This housing carries the worm gear of a 50 kN screw jack on a machine frame. Datum: lifting axis at the frame's face; X along the worm, Y rearward, Z up, in mm.

- Frame: M16 bolts at X ±63, Y -59 and 117; 30 washers.
- Wheel: 99 diameter, Z 43 to 67, lowered past the 35.5 worm already inside. Its 50 journal, Z 16 to 26, pushes sideways with 4.7 kN.
- Guide bush: 50 press fit, Z 0 to 14.
- Thrust bearing: 85, seated at Z 26.
- Cover: 100 spigot, Z 78 to 105; six M6 on a 113 circle, from 15°; 6 dowel at Y 56.5, 3.5 kN.
- Worm: axis Y 59, Z 55; 47 bearing cups, X ±45.5 to ±57. Caps at X ±62, four M5 on 58, at 45°.
- M6 grease nipple behind the worm; nameplate rivets, 2.5, 31° either side of front, Z 46.
- 50 kN up or down; dusty workshops.
- 300 a year.

Two crossing shafts need seats in one stiff body. Milled from solid, it would start as a 158 x 214 x 105 mm block, 28 kg in steel, and the 108 mm wheel chamber is wider than its 100 mm mouth. At 300 a year I cast it in ductile iron around one core, with 1° of draft and 2.5 mm of machining stock.

The wheel needs the worm 8.25 mm back to drop past it. The 56 mm worm room allows (56 - 35.5) / 2 = 10.25 mm. Both worm bearings sit in one 47 mm through bore, so they line up.

The guide bush and the wheel's journal share a 50 mm bore. Over 10 mm of length the journal's pressure stays below 10 N/mm².

Upward load puts 50 / 6 = 8.3 kN on each cover screw. The M6 holes leave 3.5 mm of iron beside the mouth. The nearer frame bolts take 50 x 117 / 176 / 2 = 16.6 kN each. The 78 mm worm barrel, narrowed by its draft, ends 5 mm short of the rear washers.

The part in build123d (millimetres):

```python
"""Housing. The frame's face, Z 0 in the brief, lies at z = 50 here."""

from math import radians, tan
from build123d import *

Z_BASE = 50
Z_WORM = 105
Z_RIM = 155
MODULE = 3.75
TEETH = 24
WORM_PITCH_D = 28
WHEEL_PITCH_D = MODULE * TEETH
CENTRES = (WHEEL_PITCH_D + WORM_PITCH_D) / 2
WHEEL_FACE = 24
THRUST_D = 85
THRUST_H = 17
TAPER_D = 47
END_PLAY = 0.05
M5_IRON = (5, 0.8, 11, 15)
M6_IRON = (6, 1, 13, 17)
EDGE = 1
EDGE_BREAK = 0.5
HOUSING_D, DRAFT, CAST_FILLET, CAST_EDGE, STOCK = 128, 1, 4, 2, 2.5
BASE_W, BASE_FRONT, BASE_T, BASE_CORNER = 158, -78, 14, 8
BASE_HOLE_D, BASE_HOLE_X, BASE_HOLE_INSET = 18, 63, 19  # clearance for M16
BASE_REAR = 136
BASE_HOLES = [(x, y) for y in (BASE_FRONT + BASE_HOLE_INSET, BASE_REAR - BASE_HOLE_INSET) for x in (-BASE_HOLE_X, BASE_HOLE_X)]
BARREL_D, BARREL_END, BARREL_FILLET, WEB_W, WEB_FILLET = 78, 62, 3, 56, 6
FACED_FROM_Y, FACED_FROM_Z = 15, 67.5  # the barrel's ends are milled from here outward
CHAMBER_D, WORM_ROOM_D, WORM_ROOM_L, RIM_BORE, SEAT_DEPTH, CORE_PRINT = 108, 56, 92, 100, 6, 35
Z_LOWER_SEAT = Z_WORM - WHEEL_FACE / 2 - THRUST_H
Z_UPPER_SEAT = Z_WORM + WHEEL_FACE / 2 + THRUST_H + END_PLAY
NIPPLE_THREAD = 6
NIPPLE_SEAT_D = 14
NIPPLE_Y = CENTRES + BARREL_D / 2 - 1.5
COVER_PCD = 113
COVER_SCREWS = 6
COVER_TURN = 15
DOWEL_REAMED = 5.97
DOWEL_SUNK = 9
DOWEL_DRILL = 5.8
DOWEL_DRILLED = 11
DIAGONAL = 45
CAP_PCD = 58
CAP_SCREWS = 4
BUSH_D = 50
LABEL_Z = 96
LABEL_T = 0.5
RIVET_ARC = 62
RIVET_D = 2.5
RIVET_HOLE_L = 7.5
RIVET_ANGLES = [-90 - RIVET_ARC / 2, -90 + RIVET_ARC / 2]
WORM_FRAME = Pos(0, CENTRES, Z_WORM) * Plane.YZ.location
SHAFT_ENDS = [WORM_FRAME, WORM_FRAME * Rot(X=180)]
NIPPLE_PLACE = Pos(0, NIPPLE_Y, Z_WORM) * Rot(X=-90)
DOWEL_PLACE = Pos(Y=COVER_PCD / 2)
LABEL_PLACE = Pos(Z=LABEL_Z)
RIVET_PLACES = [Rot(Z=angle) * Pos(X=HOUSING_D / 2 + LABEL_T) * Rot(Y=90) for angle in RIVET_ANGLES]
ON_FLOOR = (Align.CENTER, Align.CENTER, Align.MIN)
HANGING = (Align.CENTER, Align.CENTER, Align.MAX)


def turned(outline):
    """A solid of revolution about z from (diameter, z) corners."""
    with BuildPart() as body:
        with BuildSketch(Plane.XZ):
            with BuildLine():
                Polyline([(d / 2, z) for d, z in outline], close=True)
            make_face()
        revolve(axis=Axis.Z)
    return body.part


def both_ends(half):
    return half + [(d, -z) for d, z in reversed(half)]


def tapped_hole(thread, pitch, thread_depth, drill_depth):
    """What drill and tap take away under z = 0."""
    core = thread - pitch
    return turned([(0, 0), (thread, 0), (thread, -thread_depth), (core, -thread_depth), (core, -drill_depth), (0, -drill_depth - 0.18 * core)])


def housing_casting():
    """The outside of the casting, with stock under the base, on the rim and on the barrel's ends."""
    with BuildPart() as casting:
        with BuildSketch(Plane.YZ) as barrel:
            with Locations((CENTRES, Z_WORM)):
                Circle(BARREL_D / 2)
                Rectangle(WEB_W, Z_WORM - Z_BASE, align=(Align.CENTER, Align.MAX))
            fillet(barrel.vertices().group_by(Axis.Y)[1], WEB_FILLET)
        extrude(amount=BARREL_END + STOCK, taper=DRAFT)
        fillet(casting.faces().sort_by(Axis.X)[-1].edges().sort_by(Axis.Z)[1:], CAST_EDGE)
        with Locations((0, 0, Z_BASE)):
            Cylinder(HOUSING_D / 2, Z_RIM + 2 * STOCK - Z_BASE, align=ON_FLOOR, rotation=(0, 0, 180))
        split(bisect_by=Plane.YZ)
        split(bisect_by=Plane.XY.offset(Z_BASE + 5))
        split(bisect_by=Plane.XY.offset(Z_RIM + STOCK + 1).rotated((0, DRAFT, 0)), keep=Keep.BOTTOM)
        drum = casting.faces().filter_by(GeomType.CYLINDER).sort_by(SortBy.AREA)[-1]
        fillet([e for e in drum.edges() if e.center().X > 1 and Z_BASE + BASE_T < e.center().Z < Z_RIM - 1], BARREL_FILLET)
        with BuildPart() as base:
            with BuildSketch(Plane.YZ):
                with Locations((BASE_FRONT, Z_BASE + BASE_T)):
                    Rectangle(BASE_REAR - BASE_FRONT, BASE_T + STOCK + 1, align=(Align.MIN, Align.MAX))
            extrude(amount=BASE_W / 2, taper=DRAFT)
            fillet(base.edges().filter_by(Axis.Z).group_by(Axis.X)[-1], BASE_CORNER)
            fillet(base.faces().sort_by(Axis.Z)[-1].edges().sort_by(Axis.X)[1:], CAST_EDGE)
        fillet([e for e in casting.edges(Select.NEW) if e.center().X > 1], CAST_FILLET)
        mirror(about=Plane.YZ)
    return casting.part


def housing_core():
    """The sand core of the wheel chamber and the worm barrel, with its four prints."""
    foot, seat, mouth = (d - 2 * STOCK for d in (BUSH_D, THRUST_D, RIM_BORE))
    floor, roof = Z_LOWER_SEAT + SEAT_DEPTH, Z_UPPER_SEAT - SEAT_DEPTH
    journal, room = TAPER_D - 2 * STOCK, WORM_ROOM_L / 2
    end, narrowing = BARREL_END + CORE_PRINT, 2 * tan(radians(DRAFT))
    with BuildPart() as core:
        add(turned([(0, Z_BASE - CORE_PRINT), (foot, Z_BASE - CORE_PRINT), (foot, Z_LOWER_SEAT + STOCK),
                    (seat - 4, Z_LOWER_SEAT + STOCK), (seat, floor), (CHAMBER_D, floor), (CHAMBER_D, roof - 4),
                    (mouth, roof + 2), (mouth, Z_RIM + CORE_PRINT), (0, Z_RIM + CORE_PRINT)]), rotation=(0, 0, -90))
        fillet([e for e in core.edges().filter_by(GeomType.CIRCLE) if e.radius > RIM_BORE / 2], CAST_FILLET)
        fillet([e for e in core.edges().filter_by(GeomType.CIRCLE) if e.radius > foot / 2 + 1 and e.arc_center.Z < floor - 1], CAST_FILLET)
        half = [(WORM_ROOM_D, room - 6), (journal, room), (journal - (end - room) * narrowing, end), (0, end)]
        with Locations(WORM_FRAME):
            add(turned(both_ends(half)))
    return core.part


with BuildPart() as housing:
    add(housing_casting())
    split(bisect_by=Plane.XY.offset(Z_RIM), keep=Keep.BOTTOM)
    chamfer(housing.faces().sort_by(Axis.Z)[-1].edges(), EDGE)
    split(bisect_by=Plane.XY.offset(Z_BASE))
    add(housing_core(), mode=Mode.SUBTRACT)
    with Locations((0, 0, Z_RIM)):
        for d, floor in ((RIM_BORE, Z_WORM), (THRUST_D, Z_LOWER_SEAT), (BUSH_D, Z_BASE)):
            Cylinder(d / 2, Z_RIM - floor, align=HANGING, mode=Mode.SUBTRACT)
        with PolarLocations(COVER_PCD / 2, COVER_SCREWS, COVER_TURN):
            add(tapped_hole(*M6_IRON), mode=Mode.SUBTRACT)
        with Locations(DOWEL_PLACE):
            CounterBoreHole(DOWEL_DRILL / 2, DOWEL_REAMED / 2, DOWEL_SUNK, DOWEL_DRILLED)
    with Locations([(x, y, Z_BASE) for x, y in BASE_HOLES]):
        Cylinder(BASE_HOLE_D / 2, BASE_T + 1, align=ON_FLOOR, mode=Mode.SUBTRACT)
    chamfer(housing.edges(Select.LAST).sort_by(Axis.Z)[-len(BASE_HOLES):], EDGE_BREAK)
    chamfer(housing.faces().sort_by(Axis.Z)[0].edges(), EDGE_BREAK)
    for side in (1, -1):
        with BuildSketch(Plane.YZ.offset(side * BARREL_END)):
            with Locations((FACED_FROM_Y, FACED_FROM_Z)):
                Rectangle(2 * BARREL_D, 2 * BARREL_D, align=Align.MIN)
        extrude(amount=side * BASE_W / 2, mode=Mode.SUBTRACT)
        faced = housing.faces().sort_by_distance((side * BARREL_END, CENTRES + CAP_PCD / 2, Z_WORM))[0]
        ledge = housing.edges().sort_by_distance((side * (BARREL_END + STOCK), CENTRES, FACED_FROM_Z))[0]
        chamfer([ledge, *faced.outer_wire().edges().sort_by(Axis.Z)[1:]], EDGE_BREAK)
    with Locations(WORM_FRAME):
        Cylinder(TAPER_D / 2, BASE_W, mode=Mode.SUBTRACT)
    with Locations([end * Pos(Z=BARREL_END) for end in SHAFT_ENDS]):
        with PolarLocations(CAP_PCD / 2, CAP_SCREWS, DIAGONAL):
            add(tapped_hole(*M5_IRON), mode=Mode.SUBTRACT)
    with Locations(NIPPLE_PLACE):
        Cylinder(NIPPLE_SEAT_D / 2, STOCK, align=ON_FLOOR, mode=Mode.SUBTRACT)
        Cylinder(NIPPLE_THREAD / 2, NIPPLE_Y - CENTRES, align=HANGING, mode=Mode.SUBTRACT)
    with Locations([LABEL_PLACE * place for place in RIVET_PLACES]):
        Cylinder(RIVET_D / 2, RIVET_HOLE_L, align=HANGING, mode=Mode.SUBTRACT)

result = housing.part
```
